The drone's pusher motor needs a mount that also finishes the tail, and a user should change the motor without soldering. Datum: the motor's front mounting face on the thrust line.

The motor is 28 mm across and 26 long. It has M3 threads 16 mm apart across and 19 up and down, a shaft clip 7 mm across in its centre, and two air slots, 10 x 3.5 mm, at 10.3 mm radius, 44 degrees either side of the top. Its lead ends in a plug of 11.8 x 5.2 mm.

Ahead, two 5 mm carbon rods end 2.5 mm short of the datum, 12 mm either side and 5.9 mm below the axis. A tray's flat underside lies 2.6 mm below the axis, with a hole for a 2.2 mm screw 21.5 mm ahead. The foam tail, about 70 x 50 mm, ends 18 to 25 mm ahead.

Thrust 11 N, torque 0.21 N m, motor heat, rain. 1,500 a year.

Heat, vibration and thin walls point to glass-filled nylon, injection moulded along the thrust line.

The core is a 2.5 mm bulkhead that takes the four M3 screws. Its front face rests on the rods' ends, so thrust goes straight into them. Two sockets slide 15 mm over the rods; at 24 mm apart they take the motor's torque as 9 N each. A tongue reaches forward under the tray, where one screw stops the collar from sliding off. Its 1.8 mm pilot hole lies across the mould's draw, so it is drilled afterwards.

Two slots in the bulkhead match the motor's vents. One of them is opened into the centre hole by a gap 5.6 mm wide, and the plug passes through it edgewise.

Outside, a 1.2 mm shell continues the foam's oval and narrows to a 41 mm round. It ends 9 mm behind the datum, so most of the motor stays in the open air.

CAD program (FreeCAD, mm):

```python
"""Motor collar."""

import math
import FreeCAD as App
import Part
from FreeCAD import Vector

DRAFT = 1
WALL = 1.5
BOND = 0.1
COLLAR_EDGE = [(404, 29, 3), (411, 19, 8)]
SWEEP, DIHEDRAL = 30, 3
ROOT_X, ROOT_Y = 174, 189
REAR_C = 186
REAR_Z = 2
TAIL_ROD = (5, 3)
REAR_JOINER = (6.35, 5.15)
REAR_X = 317
TAIL_ROD_Y = 12
THRUST_Z, MOTOR_X = 6, 429
MOTOR_D = 28
MOTOR_HOLES = [(8, 0), (-8, 0), (0, 9.5), (0, -9.5)]  # 16 x 19 motor cross
COLLAR_FRONT, COLLAR_REAR, COLLAR_WALL, BULKHEAD = (-27, 35, 26.5), (9, 20.5, 20.5), 1.2, 2.5  # z, half width, half height
VENT_R, VENT, KEYHOLE = 10.3, (10, 3.5), 5.6  # the keyhole passes the motor's plug
ROD_SOCKET, COLLAR_TONGUE, COLLAR_SCREW_X = 15, (9, 3.7, 404), 407.5  # width, thickness and front end of the tongue


def slope(degrees):
    return math.tan(math.radians(degrees))


def ramp(rows, x):
    (a, p), (b, q) = rows
    return p + (q - p) * (x - a) / (b - a)


def rounded(corners, z, grow=0.0, radius=0.0):
    """An outline at height z through corners (x, y) or (x, y, radius), moved outward by grow."""
    at = [Vector(c[0], c[1], z) for c in corners]
    turn = math.copysign(1, sum(a.cross(b).z for a, b in zip(at, at[1:] + at[:1])))
    ends = []
    for k, corner in enumerate(corners):
        a, b = (at[k] - at[k - 1]).normalize(), (at[(k + 1) % len(at)] - at[k]).normalize()
        angle = math.atan2(a.cross(b).z, a.dot(b))
        point = at[k] + (a + b).normalize().cross(Vector(0, 0, turn)) * (grow / math.cos(angle / 2))
        r = corner[2] if len(corner) > 2 else radius
        r = r and max(r + grow * math.copysign(1, angle * turn), 0.2)
        run = r * math.tan(abs(angle) / 2)
        start, end = point - a * run, point + b * run
        chord = (start + end) * 0.5
        bulge = math.cos(angle / 2) / (1 + math.cos(angle / 2))
        ends.append((start, chord + (point - chord) * bulge, end))
    edges = []
    for (start, middle, end), (onward, _, _) in zip(ends, ends[1:] + ends[:1]):
        if (end - start).Length > 1e-6:
            edges.append(Part.Arc(start, middle, end).toShape())
        edges.append(Part.makeLine(end, onward))
    return Part.Wire(edges)


def prism(corners, z, reach, draft=DRAFT, radius=0.0):
    """From the outline at z to the height reach, narrowing by draft degrees; a negative draft widens."""
    levels = sorted((z, reach))
    return Part.makeLoft([rounded(corners, h, -abs(h - z) * slope(draft), radius) for h in levels], True, True)


def oblong(x0, x1, y0, y1):
    return [(x0, y0), (x1, y0), (x1, y1), (x0, y1)]


def centred(x, y, size):
    return oblong(x - size[0] / 2, x + size[0] / 2, y - size[1] / 2, y + size[1] / 2)


def both_sides(half):
    return [*half, *[(x, -y, r) for x, y, r in reversed(half)]]


def rod(a, b, d, draft=0.0):
    """A round of diameter d at a that runs to b, narrowing by draft degrees."""
    way = b - a
    length = way.Length
    if draft:
        return Part.makeCone(d / 2, d / 2 - length * slope(draft), length, a, way)
    return Part.makeCylinder(d / 2, length, a, way)


def post(x, y, z, reach, d, draft=DRAFT):
    return rod(Vector(x, y, z), Vector(x, y, reach), d, draft)


WING_FRAME = App.Placement(
    Vector(ROOT_X, ROOT_Y, 0),
    App.Rotation(Vector(0, 0, 1), -SWEEP) * App.Rotation(Vector(1, 0, 0), DIHEDRAL),
)


def on_wing(c, s, z):
    return WING_FRAME.multVec(Vector(c, s, z))


def crossing(c, z, x):
    """How far out from the wing's root (s) the spanwise line at c and z reaches x."""
    return (x - on_wing(c, 0, z).x) / SPAN_WAY.x


SPAN_WAY = on_wing(0, 1, 0) - on_wing(0, 0, 0)
REAR_S = crossing(REAR_C, REAR_Z, REAR_X)
REAR_NODE = on_wing(REAR_C, REAR_S, REAR_Z)
# the motor's frame: x to the side, y up, z along the thrust line
THRUST_FRAME = App.Placement(Vector(MOTOR_X, 0, THRUST_Z), App.Rotation(Vector(1, 1, 1), 120))
TAIL_TRAY_Z = round(REAR_NODE.z + REAR_JOINER[0] / 2 + BOND + WALL, 1)


def collar_tongue():
    """Reaches forward from the collar's bulkhead under the end of the tail tray, where one screw holds it."""
    width, thick, front = COLLAR_TONGUE
    y = TAIL_TRAY_Z - WALL - thick / 2 - THRUST_Z
    return prism(centred(0, y, (width, thick)), 0.5 - BULKHEAD, front - MOTOR_X, DRAFT / 2, 0.6)


def vent(angle):
    x, r = (VENT[0] - VENT[1]) / 2, VENT[1] / 2
    low, high, z = VENT_R - r, VENT_R + r, -BULKHEAD
    outline = Part.Wire([
        Part.makeLine(Vector(-x, low, z), Vector(x, low, z)),
        Part.Arc(Vector(x, low, z), Vector(x + r, VENT_R, z), Vector(x, high, z)).toShape(),
        Part.makeLine(Vector(x, high, z), Vector(-x, high, z)),
        Part.Arc(Vector(-x, high, z), Vector(-x - r, VENT_R, z), Vector(-x, low, z)).toShape(),
    ])
    slot = Part.Face(outline).extrude(Vector(0, 0, BULKHEAD))
    return slot.rotated(Vector(0, 0, 0), Vector(0, 0, 1), angle)


def collar_side():
    """All that lies behind the foam's end, in the motor's frame."""
    side = prism(both_sides([(MOTOR_X + 60, 70, 0), (COLLAR_EDGE[0][0], 70, 0), *COLLAR_EDGE]), -60, 70, 0)
    return side.transformed(THRUST_FRAME.inverse().toMatrix())


def collar_cone(wall, past):
    (z0, a0, b0), (z1, a1, b1) = COLLAR_FRONT, COLLAR_REAR
    wires = []
    for z in (z0 - past, z1 - wall):
        a = ramp([(z0, a0), (z1, a1)], z) - wall * 1.05
        b = ramp([(z0, b0), (z1, b1)], z) - wall
        wires.append(Part.Wire([Part.Ellipse(Vector(0, 0, z), a + 0.01, b).toShape()]))
    return Part.makeLoft(wires, True, True)


def motor_collar_blank():
    rear, rod_y = COLLAR_REAR[0], REAR_NODE.z - THRUST_Z
    collar = collar_cone(0, 0)
    collar = collar.makeFillet(1.2, [e for e in collar.Edges if e.CenterOfMass.z > rear - 0.1])
    collar = collar.common(collar_side())
    collar = collar.cut(collar_cone(COLLAR_WALL, 1))
    collar = collar.fuse(post(0, 0, -BULKHEAD, rear - 1, MOTOR_D + 6.6, -DRAFT)).removeSplitter()
    collar = collar.cut(post(0, 0, 0, rear + 1, MOTOR_D + 2, -2))
    # two sockets slide on the tail rods, which take the thrust; a web ties the tongue to them
    web = prism(oblong(-TAIL_ROD_Y, TAIL_ROD_Y, rod_y - 0.2, rod_y + 1.3), -1, 1 - BULKHEAD - ROD_SOCKET, DRAFT / 2)
    collar = collar.fuse([collar_tongue(), web]).removeSplitter()
    mouth = -BULKHEAD - ROD_SOCKET
    for x in (TAIL_ROD_Y, -TAIL_ROD_Y):
        collar = collar.fuse(post(x, rod_y, -1, mouth, 8.2)).removeSplitter()
        collar = collar.cut(post(x, rod_y, -BULKHEAD, mouth - 1, TAIL_ROD[0] + 0.04, -0.5))
        collar = collar.cut(post(x, rod_y, mouth + 0.5, mouth - 0.1, TAIL_ROD[0] + 0.2, -35))
    openings = [Part.makeCylinder(1.7, BULKHEAD, Vector(x, y, -BULKHEAD)) for x, y in MOTOR_HOLES]
    openings += [vent(angle) for angle in (-44, 44)]
    keyhole = Part.makeBox(KEYHOLE, VENT_R, BULKHEAD, Vector(-KEYHOLE / 2, 0, -BULKHEAD))
    openings.append(keyhole.rotated(Vector(0, 0, 0), Vector(0, 0, 1), 44))
    centre = Part.makeCylinder(3.8, BULKHEAD, Vector(0, 0, -BULKHEAD))
    return collar.cut(centre.multiFuse(openings).removeSplitter())


def collar_pilot():
    """Mouth, direction, size and depth of the hole for the collar's screw, in the motor's frame."""
    mouth = Vector(0, TAIL_TRAY_Z - WALL - THRUST_Z, COLLAR_SCREW_X - MOTOR_X)
    return mouth, Vector(0, -1, 0), 1.8, COLLAR_TONGUE[1] + 1


at, way, d, depth = collar_pilot()
collar = motor_collar_blank().cut(rod(at, at + way * depth, d))

result = collar.removeSplitter()
Part.show(result)
```
